Torch hoses pass through the roll joint of a robot's forearm, close to a shaft that spins at up to 2500 rpm. They need a tube that turns with the forearm, shields them and seals the gear grease.

Distances are from the forearm's rear face, inside the rim that stands 3 mm further back, forwards positive:
- The forearm's wall runs from 0 to 20 and can be bored to suit. The tube goes in from the rear.
- In front of it a neoprene jacket is clamped onto the tube with a 7 mm wide band.
- Just behind the face is a recess 54 across and 4 deep. Then comes the spinning shaft, with a 48 bore.
- A fixed lip seal for a 45 mm shaft sits at −135.5 to −131.5, with a fixed sleeve of 47 bore behind it.

Leave 32 mm clear for the hoses, with a rubber bush in each mouth. One per robot, 300 robots a year.

Seal and spinning shaft settle the outside: 45 mm runs in the lip and leaves 1.5 mm all round in the 48 bore. A 40 mm bore gives a 2.5 mm wall and enough room for hoses and bush.

The tube is pressed into the forearm's wall on a seat of 46.05 mm, 20 long, in a 46 bore. It goes in front end first, so the seal's track never passes through the tight bore. A collar of 50 mm, 2 thick, stops it at the rear face and fits in the recess, 2 mm clear of the spinning shaft.

In front, 19 mm of tube stands out for the jacket and its band. At the rear it ends at −143, 7.5 mm past the seal. That makes 182 mm in all.

I turn it from C45 and grind the seat and the seal's track. The inner edges of both mouths are chamfered 0.6 mm, and the tube is blackened.

The rear end tapers from 45 to 42 mm over its last 4 mm, and is polished where the taper runs into the track. With a plain 0.5 mm chamfer, a 44 mm edge would meet a lip that is itself about 44 mm wide until it is stretched, and could fold it. The taper stops 3.5 mm short of the seal. The fitter keeps the tube within 1 mm of centre as it enters the lip, for the shaft's bore alone would let it hang 1.5 mm low. The rear bush is pressed in from behind once the tube is through the seal, or its 44.5 mm head would meet the lip before the taper does.

CAD program (FreeCAD, mm):

```python
"""Guide tube of the forearm's roll joint, J4. z runs forwards from the tube's rear end; the forearm's rear face is at z = 143."""

import FreeCAD as App
import Part
from FreeCAD import Vector

LEAD_IN = 0.5
TUBE_PRESS = 0.05

# from its seal's end: od, collar, the larger seat that is pressed in up to the collar, and the nose, which is od again
od, bore, length = 45, 40, 182
seat, seat_l = 46, 20
collar, collar_t = 50, 2
nose = 19


def turned(profile):
    """A profile of (radius, z) revolved about the z axis."""
    points = [Vector(r, 0, z) for r, z in profile]
    face = Part.Face(Part.makePolygon(points + points[:1]))
    return face.revolve(Vector(0, 0, 0), Vector(0, 0, 1), 360)


TUBE_MOUTH = 0.6
SEAL_TAPER = (1.5, 4)  # depth and length, outside at the rear end: it opens the seal's lip, and is polished into the track

seat_d, start = seat + TUBE_PRESS, length - nose - seat_l - collar_t

result = turned([
    (bore / 2 + TUBE_MOUTH, 0),
    (od / 2 - SEAL_TAPER[0], 0),
    (od / 2, SEAL_TAPER[1]),
    (od / 2, start),
    (collar / 2, start),
    (collar / 2, start + collar_t),
    (seat_d / 2, start + collar_t),
    (seat_d / 2, length - nose),
    (od / 2, length - nose),
    (od / 2, length - LEAD_IN),
    (od / 2 - LEAD_IN, length),
    (bore / 2 + TUBE_MOUTH, length),
    (bore / 2, length - TUBE_MOUTH),
    (bore / 2, TUBE_MOUTH),
])
Part.show(result)
```
